- Closes the front of a wall-hung outdoor electrical box, rain-tight to IP65; opened by hand, at least 150 degrees.
- Measure from the centre of the seam: X right, Y up, Z outward.
- The box's rim is 270 x 374 with 13.5 corner radii. On it stands a tongue 3 wide and 3.8 high, centreline 260 x 364 with 8.5 corner radii.
- Seal: 5.5 mm sponge cord, to be held by the door without glue and squeezed by a third.
- Left: upright 4 mm hinge pins at X -140.5, Z 0, centred on Y ±110, with 32 mm between the box's knuckles.
- Right: at Y ±122.5 a 2 mm wire loop, 31 wide between wire centres, pulls the door shut with up to 220 N. Its wire rests at X 131.4, Z 11.
- Latch seats project 3.5 past the seam there, 22 wide, inward to X 134.5.
- A 4 mm padlock shackle passes at (138.5, -56).
- The equipment inside stays behind Z -11.
- 20,000 a year.

A shallow tray, 32 mm deep with 2.8 mm walls, injection moulded in flame-retardant PC-ABS. Its stepped rim holds the seal groove, which opens along the mould's pull.

The groove is 5 mm wide, so the 5.5 mm cord grips by itself. At 7.5 mm deep, it leaves 3.7 mm under the tongue, a squeeze of 33%.

Each loop hooks behind a ridge 3.3 mm high. A 1 mm bead behind it keeps the wire in place. Notches in the rim clear the latch seats.

The hinge knuckles are 31.4 mm long, 0.3 mm short of their neighbours at each end, with 4.3 mm bores for free turning. Five ribs at each hinge run over the rim to the side wall, and carry the door when it is pushed right back.

An 84 mm tab on the right gives fingers a hold. It is hollow behind, and a boss in it carries the padlock hole.

CAD program (FreeCAD, mm):

```python
"""Door."""

import math

import FreeCAD as App
import Part
from FreeCAD import Vector

WIDTH = 270
WALL, SKIRT = 2.8, 2.5
DRAFT, RIB_DRAFT = 1.5, 0.6
RIM_H, RIM_R, RIM_STEP = 374, 13.5, 7.5
TUB_W, TUB_H, TUB_R = WIDTH - 2 * RIM_STEP, RIM_H - 2 * RIM_STEP, RIM_R - RIM_STEP
DOOR_D = 32
DOOR_RIM = 10
DOOR_EDGE = 4
TAB_Y, TAB_L, TAB_OUT, TAB_T, TAB_RAMP = -29, 84, 8.5, 8, 7
LOCK_AT, LOCK_D = (138.5, -56), 4.5
GROOVE_W, GROOVE_D = RIM_STEP - SKIRT, DOOR_RIM - SKIRT
HINGE_X, HINGE_YS = -WIDTH / 2 - 5.5, (110, -110)
KNUCKLE_R, KNUCKLE_L, KNUCKLE_PLAY, KNUCKLE_WEB = 5, 16, 0.3, 3.8
GUSSETS, GUSSET_T, GUSSET_H, GUSSET_PITCH = 5, 2.2, 26, 7
PIN_D = 4
PIN_L = 4 * KNUCKLE_L
LATCH_YS = (122.5, -122.5)
SEAT_W = 22
SEAT_NOSE = 3.5
RIDGE_T, RIDGE_H = 2.6, 3.3
BEAD_X, BEAD_T, BEAD_L, BEAD_H = 129.4, 1.4, 18, 1


def rectangle(x, y, width, height, radius=0):
    """The (x, y, radius) corners of a rectangle centred on x, y."""
    return [(x + i * width / 2, y + j * height / 2, radius) for i, j in ((-1, -1), (1, -1), (1, 1), (-1, 1))]


def outline(corners, inset, z):
    """A wire at height z round counterclockwise (x, y, radius) corners, drawn in by inset."""
    points = [Vector(x, y, z) for x, y, radius in corners]
    bends = []
    for i, (x, y, radius) in enumerate(corners):
        a = (points[i] - points[i - 1]).normalize()
        b = (points[(i + 1) % len(points)] - points[i]).normalize()
        p = points[i] + Vector(-a.y - b.y, a.x + b.x, 0) * (inset / (1 + a.dot(b)))
        if radius:
            turn = math.atan2(a.cross(b).z, a.dot(b))
            r = radius - math.copysign(1, turn) * inset
            t = r * math.tan(abs(turn) / 2)
            middle = p + (b - a).normalize() * (r / math.cos(turn / 2) - r)
            bends.append((p - a * t, middle, p + b * t))
        else:
            bends.append((p, p, p))
    edges = []
    for i, (start, middle, end) in enumerate(bends):
        edges.append(Part.LineSegment(bends[i - 1][2], start).toShape())
        if corners[i][2]:
            edges.append(Part.Arc(start, middle, end).toShape())
    return Part.Wire(edges)


def drafted(corners, z, height, taper):
    """A prism that rises from z and narrows by taper degrees on every side."""
    inset = height * math.tan(math.radians(taper))
    return Part.makeLoft([outline(corners, 0, z), outline(corners, inset, z + height)], True, True)


def edges_at(shape, z):
    """The edges whose centre lies at height z."""
    return [e for e in shape.Edges if abs(e.CenterOfMass.z - z) < 0.01]


def tray(inset, depth, edge):
    """The door's drafted body or the hollow in it, from the seam to depth, with its far edge rounded."""
    body = drafted(rectangle(0, 0, TUB_W - 2 * inset, TUB_H - 2 * inset), 0, depth, DRAFT)
    body = body.makeFillet(TUB_R - inset, edges_at(body, depth / 2))
    return body.makeFillet(edge, edges_at(body, depth))


def seal_band(width, depth):
    """A band along the middle of the gasket's groove."""
    outer, inner = [
        rectangle(0, 0, TUB_W + grow, TUB_H + grow, TUB_R + grow / 2)
        for grow in (GROOVE_W + width, GROOVE_W - width)
    ]
    return drafted(outer, 0, depth, RIB_DRAFT).cut(drafted(inner, 0, depth, -RIB_DRAFT))


def knuckle(length, side):
    """A hinge knuckle whose web lies before (1) or behind (-1) the seam."""
    barrel = Part.makeCylinder(KNUCKLE_R, 2 * length, Vector(0, -length, 0), Vector(0, 1, 0))
    web = Part.makeBox(KNUCKLE_R * 1.4, 2 * length, KNUCKLE_WEB, Vector(0, -length, min(0, side * KNUCKLE_WEB)))
    half = drafted(rectangle(0, 0, 4 * KNUCKLE_R, length), 0, KNUCKLE_R + 1, 1)
    ends = half.fuse(half.mirror(Vector(0, 0, 0), Vector(0, 0, 1)))
    return barrel.fuse(web).removeSplitter().common(ends).removeSplitter()


def gusset():
    """A rib from the door's knuckle over the rim to the side wall, which carries the door when it is pushed right back."""
    reach = -HINGE_X - TUB_W / 2 + WALL / 2
    points = [(-1, 3), (reach, 3), (reach, GUSSET_H), (-1, KNUCKLE_R - 0.3), (-1, 3)]
    profile = Part.Face(Part.makePolygon([Vector(x, -GUSSET_T, z) for x, z in points]))
    rib = profile.extrude(Vector(0, 2 * GUSSET_T, 0))
    return rib.common(drafted(rectangle(0, 0, 3 * reach, GUSSET_T + 0.2), 0, GUSSET_H + 1, RIB_DRAFT))


def tab_outline(middle, length, out):
    """A tab on the rim's right side, whose ramped ends blend into the rim."""
    x, half = WIDTH / 2, length / 2
    side = [(x - 2.2, half + 5, 0), (x - 0.3, half + 5, 0), (x - 0.3, half, 5), (x + out, half - TAB_RAMP, 5)]
    return [(x, middle - y, r) for x, y, r in side] + [(x, middle + y, r) for x, y, r in reversed(side)]


def seat_notches():
    """Room in the door's rim for the latch seats' barbs."""
    return [drafted(rectangle(WIDTH / 2 + 1, y, 4, SEAT_W + 1.2), 0, SEAT_NOSE + 0.8, 3) for y in LATCH_YS]


# rim
door = drafted(rectangle(0, 0, WIDTH, RIM_H, RIM_R), 0, DOOR_RIM, 1)
door = door.makeFillet(SKIRT - 0.3, edges_at(door, DOOR_RIM))
door = door.fuse(tray(0, DOOR_D, DOOR_EDGE)).removeSplitter()
door = door.makeFillet(1, [
    e for e in edges_at(door, DOOR_RIM)
    if abs(e.CenterOfMass.x) < TUB_W / 2 and abs(e.CenterOfMass.y) < TUB_H / 2
])

# grip tab
tab = drafted(tab_outline(TAB_Y, TAB_L, TAB_OUT), 0, TAB_T, 1)
tab = tab.makeFillet(1.5, [e for e in edges_at(tab, TAB_T) if e.CenterOfMass.x > WIDTH / 2 - 1])
door = door.fuse(tab).removeSplitter()

# finger hollow behind it
hollow_x, hollow_w, hollow_l = WIDTH / 2 - 0.3, TAB_OUT - SKIRT + 0.3, TAB_L - 2 * SKIRT
hollow_end = hollow_l / 2 - hollow_w / math.tan(math.radians(50))
hollow_d = TAB_T - WALL
hollow = drafted([
    (hollow_x, TAB_Y - hollow_l / 2, 0),
    (hollow_x + hollow_w, TAB_Y - hollow_end, 0),
    (hollow_x + hollow_w, TAB_Y + hollow_end, 0),
    (hollow_x, TAB_Y + hollow_l / 2, 0),
], 0, hollow_d, 1)
boss_r = LOCK_D / 2 + 1.8
boss = Part.makeCone(boss_r, boss_r + hollow_d * math.tan(math.radians(1)), hollow_d, Vector(*LOCK_AT, 0))
door = door.cut(hollow.cut(boss))
door = door.cut(Part.makeCone(LOCK_D / 2, LOCK_D / 2 + 0.15, TAB_T, Vector(*LOCK_AT, 0)))
door = door.makeFillet(0.4, [e for e in door.Edges if (e.CenterOfMass - Vector(*LOCK_AT, TAB_T)).Length < 0.01])

latch_parts = []
for y in LATCH_YS:
    # the loops hook behind these
    ridge = drafted(rectangle(WIDTH / 2 - RIDGE_T / 2 - 0.1, y, RIDGE_T - 0.1, SEAT_W), GROOVE_D, SKIRT + RIDGE_H, 1)
    top = edges_at(ridge, GROOVE_D + SKIRT + RIDGE_H)
    latch_parts.append(ridge.makeFillet(0.8, [e for e in top if e.BoundBox.XLength < 0.1]))
    # and lie between ridge and bead
    bead = drafted(rectangle(BEAD_X, y, BEAD_T, BEAD_L), DOOR_RIM, BEAD_H, 1)
    top = edges_at(bead, DOOR_RIM + BEAD_H)
    latch_parts.append(bead.makeFillet(0.5, [e for e in top if e.BoundBox.XLength < 0.1]))
door = door.multiFuse(latch_parts).removeSplitter()
for notch in seat_notches():
    door = door.cut(notch)

hinges = []
for y in HINGE_YS:
    hinges.append(knuckle(2 * (KNUCKLE_L - KNUCKLE_PLAY), 1).translated(Vector(HINGE_X, y, 0)))
    for i in range(GUSSETS):
        hinges.append(gusset().translated(Vector(HINGE_X, y + (i - (GUSSETS - 1) / 2) * GUSSET_PITCH, 0)))
door = door.multiFuse(hinges).removeSplitter()
for y in HINGE_YS:
    door = door.cut(Part.makeCylinder(
        (PIN_D + KNUCKLE_PLAY) / 2, PIN_L, Vector(HINGE_X, y - PIN_L / 2, 0), Vector(0, 1, 0)
    ))

door = door.cut(seal_band(GROOVE_W, GROOVE_D))
door = door.cut(tray(WALL, DOOR_D - WALL, DOOR_EDGE - WALL))

result = door.removeSplitter()
Part.show(result)
```
